A steel column 1.47 m tall holds the robot's glass screen, and it needs a foot; 200 a year.

Datum: centre plane (x), wheel axle (y rearward), top of the deck tray (z). Four M8 screws at x = ±137, y = 288 and 352 clamp the foot to the tray. The column's channel, 67 mm wide with its back at y = 391, is welded on top, as are a fin from y = 318 to 388 and two side gussets.

Someone pushing the screen sideways brings 100 N m to the foot. The top of the screen must not sway visibly.

The glass's lower edge runs above the tray at z = 10, back to y = 349. Its clamp ends at y = 248, and four cable runs cross between clamp and foot; leave them 15 mm. Outside x = ±35.5 the deck's rim closes the rear at y = 389.5. Bent-up tabs stand outside x = ±164.

The 100 N m becomes 100 / 0.274 = 365 N up and down at the two rows of screws. From the column's side to the screws is 104 mm, so the foot bends with 38 N m.

The glass leaves 10 mm of height, so I take 8 mm S235 plate with 2 mm to spare. Over a depth of 115 mm that gives 31 MPa, gussets not counted. Stiffness matters more: the foot's bending moves the column's top about 1.4 mm. In 3 mm plate it would be about 27 mm.

It is a flat laser-cut piece, welded to the column and coated with it. It spans x = ±152, 15 mm past the screws and clear of the tabs. The front edge at y = 270 leaves 22 mm for the cables. The rear edge stops at y = 385, inside the rim. Only a 70 mm wide tongue runs on to y = 391, to carry the channel's back.

The four screw holes are 9 mm.

CAD program (FreeCAD, mm):

```python
"""Column foot."""

import math
import FreeCAD as App
import Part
from FreeCAD import Vector

LENGTH = 782
REAR = LENGTH / 2
SIDES = (1, -1)  # left, right
CLEAR = {3: 3.4, 4: 4.5, 5: 5.5, 6: 6.6, 8: 9}
POST_X = 137
FOOT_POST_YS = (288, 352)  # y of the screws through the tray that hold the foot
COLUMN_W = 70
COLUMN_X = COLUMN_W / 2
FOOT_T = 8
FOOT_Y = 270


def outline(corners):
    """The face inside a polygon with rounded corners."""
    spots, ends = [Vector(c[0], c[1], 0) for c in corners], []
    for k, corner in enumerate(corners):
        here = spots[k]
        back, on = (spots[k - 1] - here).normalize(), (spots[(k + 1) % len(spots)] - here).normalize()
        radius, half = corner[2] if len(corner) > 2 else 0, back.getAngle(on) / 2
        reach = radius / math.tan(half)
        crown = here + (back + on).normalize() * (radius / math.sin(half) - radius) if radius else None
        ends.append((here + back * reach, crown, here + on * reach))
    edges = []
    for (start, crown, end), (after, _, _) in zip(ends, ends[1:] + ends[:1]):
        if crown is not None:
            edges.append(Part.Arc(start, crown, end).toShape())
        if (after - end).Length > 1e-6:
            edges.append(Part.LineSegment(end, after).toShape())
    return Part.Face(Part.Wire(edges))


def both_halves(half):
    """A path and its mirror image about x = 0."""
    return half + [(-c[0], *c[1:]) for c in half[::-1] if c[0]]


def holes(spots, diameter, depth):
    return [Part.makeCylinder(diameter / 2, depth, Vector(x, y, 0)) for x, y in spots]


FOOT_POSTS = [(s * POST_X, y) for y in FOOT_POST_YS for s in SIDES]

half, rear = POST_X + 15, REAR - 6
foot = outline(both_halves([(half, FOOT_Y, 10), (half, rear, 10), (COLUMN_X, rear), (COLUMN_X, REAR, 2)]))
foot = foot.extrude(Vector(0, 0, FOOT_T))
foot = foot.cut(holes(FOOT_POSTS, CLEAR[8], FOOT_T))

result = foot
Part.show(result)
```
